A swing-arm actuator needs a piece that joins gear, motor and supporting beam. Measure from the outer face of the gear's fixed ring, along the axis toward the motor. The ring is 85 mm across and lies in a housing recess that continues to 2.3 mm. The beam's face is at 6 mm and has a 50 mm bore, 15 mm deep or more. Twelve M4 screws on a 75 mm circle run from the beam through this piece and the ring into the housing, and hold up to 220 N m. The motor's face is at 11 mm: 36 mm body, 22 mm pilot 2 mm long, four M3 threads on a 28 mm circle. The gear's flexible cup, 63.5 mm across, turns inside the ring and ends flush with its outer face. A rotating hub, 21 mm across, reaches to 5.2 mm. Twelve a year, outdoors.

Four things must share one axis: ring recess, motor pilot, beam bore and the screws' circle. I turn the part from 6061 bar, with the close diameters true to each other.

An 85 mm spigot enters the housing's recess. Its face is sunk 1 mm deep inside 66 mm, clear of the turning cup. The 90 mm flange begins at 2.5 mm, so 0.2 mm stays open against the housing and the screws clamp the gear's ring, not the barrel. A 50 mm spigot, 12 mm long, centres the actuator in the beam.

The motor bolts to a wall 5 mm thick, from 6 to 11 mm, with a 22 mm bore for its pilot. The wall starts 0.8 mm beyond the rotating hub. A 38 mm recess on the gear side takes the heads of the M3 screws, which reach 33.5 mm across.

At 220 N m each M4 joint passes 220 / 0.0375 / 12 = 490 N by friction. That asks for well-tightened screws and clean, flat faces.

The part in build123d (millimetres):

```python
"""Motor adaptor. z runs toward the motor; the outer face of the gear's ring lies at z = 72."""

from math import cos, radians, sin
from build123d import *

SPIGOT_PLAY = 0.03
WAVE_25 = dict(od=85, w=10, pcd=75, pd=63.5, cup=21.8, boss=40, bore=20, boss_pcd=30, n=8, hole=5.5, boss_t=5.2, hub=21, hub_h=5.2, screw=4)
SPLINE_SCREWS = 12
ARM_MOTOR_D = 36
BARREL_D = 90
EYE_Z = 78
EYE_BORE = 50
ARM_SPLINE_Z = 62
ARM_MOTOR_Z = 83
ARM_MOTOR_PCD = 28
CLEAR = {2: 2.4, 2.5: 2.9, 3: 3.4, 4: 4.5, 5: 5.5, 6: 6.6, 8: 9, 10: 11}
DOWN = (Align.CENTER, Align.CENTER, Align.MAX)
FLIP = Rot(180, 0, 0)


def stepped(outside, inside=(), edge=0.5):
    """Half section (r, z) of a turned piece from its steps (d, from, to), with every outer corner broken."""
    corners = [(d / 2, z) for d, *ends in outside for z in ends]
    corners += [(d / 2, z) for d, *ends in inside for z in ends][::-1] or [(0, corners[-1][1]), (0, corners[0][1])]
    points = []
    for before, corner, after in zip(corners[-1:] + corners, corners, corners[1:] + corners[:1]):
        a, b = Vector(before) - Vector(corner), Vector(after) - Vector(corner)
        size = min(edge, round(0.3 * min(a.length, b.length), 1))
        if corner[0] and b.cross(a).Z > 0.9 * a.length * b.length and size >= 0.2:
            points += [tuple(Vector(corner) + way.normalized() * size)[:2] for way in (a, b)]
        else:
            points.append(corner)
    return points


def half_section(points):
    with BuildSketch(Plane.XZ) as sketch:
        Polygon(*points, align=None)
    return sketch.sketch


def circle_of(pcd, count, z, start=0, under=False):
    """Places on a bolt circle at height z, looking up, or down if they are worked from underneath."""
    return [Pos(pcd / 2 * cos(a), pcd / 2 * sin(a), z) * (FLIP if under else Pos()) for a in (radians(start + 360 * k / count) for k in range(count))]


def holes(places, d, depth):
    with Locations(*places):
        Cylinder(d / 2, depth, align=DOWN, mode=Mode.SUBTRACT)


SPLINE_TOP = ARM_SPLINE_Z + WAVE_25["w"]
ADAPTOR = stepped([(WAVE_25["od"] - SPIGOT_PLAY, SPLINE_TOP, SPLINE_TOP + 2.5), (BARREL_D, SPLINE_TOP + 2.5, EYE_Z), (EYE_BORE - SPIGOT_PLAY, EYE_Z, EYE_Z + 12)],
                  [(66, SPLINE_TOP, SPLINE_TOP + 1), (38, SPLINE_TOP + 1, ARM_MOTOR_Z - 5), (22, ARM_MOTOR_Z - 5, ARM_MOTOR_Z), (ARM_MOTOR_D + 1, ARM_MOTOR_Z, EYE_Z + 12)])

with BuildPart() as adaptor:
    revolve(half_section(ADAPTOR), axis=Axis.Z)
    holes(circle_of(WAVE_25["pcd"], SPLINE_SCREWS, EYE_Z), CLEAR[4], EYE_Z - SPLINE_TOP)
    holes(circle_of(ARM_MOTOR_PCD, 4, ARM_MOTOR_Z, 45), CLEAR[3], 5)

result = adaptor.part
```
